Two identical jaws, half a turn apart, hold a full 3.8 kg bottle under its neck ring. Design one. Datum: the bottle's axis and the underside of the ring, with x across and y toward the jaw's side of the head.

- Bottle: neck 36 mm, ring 46 mm; the neck stays slim for 8 mm below the ring.
- Head block: its side face is at y = 20. A 7.95 mm pivot stands on it at x = 18, z = 51.
- Actuator: a 6 mm cross pin on the axis, reaching y = 25. Shut, it is at z = 80, held up by a 40 N spring; it moves 25 mm down to open.
- A cup 52 mm across surrounds cap and ring, from z = 42, where its edge has a 3 mm chamfer, down to z = 1.5.

A swinging bottle must not force the jaw open. Open, it must let the ring pass. Count on twice the bottle's weight, shared by two jaws. Oil film, frequent wiping; 1,920 a year.

The jaw is a flat lever on the head's side with its end bent in under the ring. That makes it one piece of 4 mm sheet, laser-cut and bent once. The pivot hole is cut undersize and reamed to 8 mm, since a laser's error of 0.1 mm could use up its 0.05 mm of play. Type 304 needs no paint that could wear off on the bottles.

The pin runs in a slot 6.2 mm wide, at 4° to its stroke. Oiled steel has a friction of only 0.05 to 0.1, so tan 4° = 0.07 may not lock by itself. But the bottle presses 53 mm from the pivot and the slot presses on the pin 30 mm from it. Even without friction, the 40 N spring therefore holds the pin until one foot is pushed outward with 40 / sin 4° × 30 / 53 = 325 N, over eight times the bottle's weight. The full stroke swings the jaw about 14°, which moves its foot some 12 mm outward, past the ring.

The foot has a 36.6 mm round cut-out, so it reaches 4.7 mm under the ring. The finger above it is 14 mm wide and starts at x = 20, 2 mm clear of the cup.

Each jaw carries 37 N at 22 mm from the finger: 0.8 N m on 14 × 4 mm, or 22 MPa.

The model, in FreeCAD:

```python
"""Jaw. The bottle's axis is x = y = 0; the underside of its ring lies at z = -138."""

import math
import FreeCAD as App
import Part
from FreeCAD import Vector

HEAD_FLANGE = (108, 40, 20)
JAW, JAW_PLAY, JAW_PIVOT, JAW_TIP, JAW_BEND, JAW_FINGER = 4, 0.1, (18, -87), -142, 9, (20, 34)
JAW_PIN_Z, WEDGE, WEDGE_SLOT = -58, 4, (1.5, 22.5)  # the pin with the jaws shut; angle of its slots to its stroke, and their run over and under it
NECK = 36
CUP_PLAY = 0.6


def polar(radius, angle):
    return Vector(radius * math.cos(math.radians(angle)), radius * math.sin(math.radians(angle)), 0)


def face_of(edges, placement):
    face = Part.Face(Part.Wire(edges))
    face.Placement = placement
    return face


def outline(corners, placement):
    """The face inside the corners (x, y, radius), rounded where they have a radius."""
    arcs, starts, ends = [], [], []
    for before, (x, y, *r), after in zip([corners[-1], *corners], corners, [*corners[1:], corners[0]]):
        corner = Vector(x, y, 0)
        if not r:
            arcs.append(None)
            starts.append(corner)
            ends.append(corner)
            continue
        a = (corner - Vector(before[0], before[1], 0)).normalize()
        b = (Vector(after[0], after[1], 0) - corner).normalize()
        centre = corner + (b - a) * (r[0] / abs(a.cross(b).z))
        reach = r[0] * math.tan(a.getAngle(b) / 2)
        start, end = corner - a * reach, corner + b * reach
        middle = centre + (corner - centre).normalize() * r[0]
        arcs.append(Part.Arc(start, middle, end).toShape())
        starts.append(start)
        ends.append(end)
    edges = []
    for arc, end, start in zip(arcs, ends, [*starts[1:], starts[0]]):
        if arc:
            edges.append(arc)
        edges.append(Part.LineSegment(end, start).toShape())
    return face_of(edges, placement)


def slot(start, end, radius, placement):
    """The face of a round-ended slot between two centres."""
    way = (end - start).normalize() * radius
    side = Vector(-way.y, way.x, 0)
    return face_of([
        Part.LineSegment(start - side, end - side).toShape(),
        Part.Arc(end - side, end + way, end + side).toShape(),
        Part.LineSegment(end + side, start + side).toShape(),
        Part.Arc(start + side, start - way, start - side).toShape(),
    ], placement)


def bend(y, z, x, length):
    """The bent sheet between the ring's plate and the flank, along x."""
    centre_y, centre_z = JAW_FACE - JAW_BEND, JAW_TIP + JAW_BEND
    inside = JAW_BEND - JAW
    diagonal = math.sqrt(0.5)
    p = [
        Vector(x, y, z),
        Vector(x, centre_y, z),
        Vector(x, JAW_FACE, centre_z),
        Vector(x, JAW_FACE - JAW, centre_z),
        Vector(x, centre_y, z + JAW),
        Vector(x, y, z + JAW),
    ]
    outer_middle = Vector(x, centre_y + JAW_BEND * diagonal, centre_z - JAW_BEND * diagonal)
    inner_middle = Vector(x, centre_y + inside * diagonal, centre_z - inside * diagonal)
    edges = [
        Part.LineSegment(p[0], p[1]).toShape(),
        Part.Arc(p[1], outer_middle, p[2]).toShape(),
        Part.LineSegment(p[2], p[3]).toShape(),
        Part.Arc(p[3], inner_middle, p[4]).toShape(),
        Part.LineSegment(p[4], p[5]).toShape(),
        Part.LineSegment(p[5], p[0]).toShape(),
    ]
    return Part.Face(Part.Wire(edges)).extrude(Vector(length, 0, 0))


JAW_FACE = HEAD_FLANGE[1] / 2 + JAW_PLAY + JAW
WEDGE_WAY = polar(1, 90 + WEDGE)


def make_jaw():
    """Its slot is a wedge: a bottle can't prise it open against the pin's spring, and only the pin swings it, by 14 degrees."""
    (x, z), (inner, outer), crown, (over, down) = JAW_PIVOT, JAW_FINGER, JAW_PIN_Z + 10, WEDGE_SLOT
    flank = App.Placement(Vector(0, JAW_FACE - JAW, 0), App.Rotation(Vector(1, 0, 0), 90))
    tip = App.Placement(Vector(0, 0, JAW_TIP), App.Rotation())
    knee, root = JAW_TIP + JAW_BEND, JAW_FACE - JAW_BEND
    through = Vector(0, JAW, 0)

    side = outline([(inner, knee), (outer, knee), (47, JAW_PIN_Z - 14, 15), (42, crown, 10), (-9, crown, 6), (-7, z - 1, 6), (x + 8, z - 13, 5)], flank).extrude(through)
    corner = bend(root - 2, JAW_TIP, inner, outer - inner)
    finger = outline([(12, -14), (outer, -14, 4), (outer, root - 2), (12, root - 2)], tip).extrude(Vector(0, 0, JAW))
    jaw = side.multiFuse([corner, finger]).removeSplitter()

    neck = Part.makeCylinder((NECK + CUP_PLAY) / 2, JAW, Vector(0, 0, JAW_TIP))
    pivot = Part.makeCylinder(8 / 2, JAW, Vector(x, JAW_FACE - JAW, z), Vector(0, 1, 0))
    pin = Vector(0, JAW_PIN_Z, 0)
    wedge = slot(pin + WEDGE_WAY * over, pin - WEDGE_WAY * down, 3.1, flank).extrude(through)
    return jaw.cut(neck).cut(pivot).cut(wedge).removeSplitter()


result = make_jaw()
Part.show(result)
```
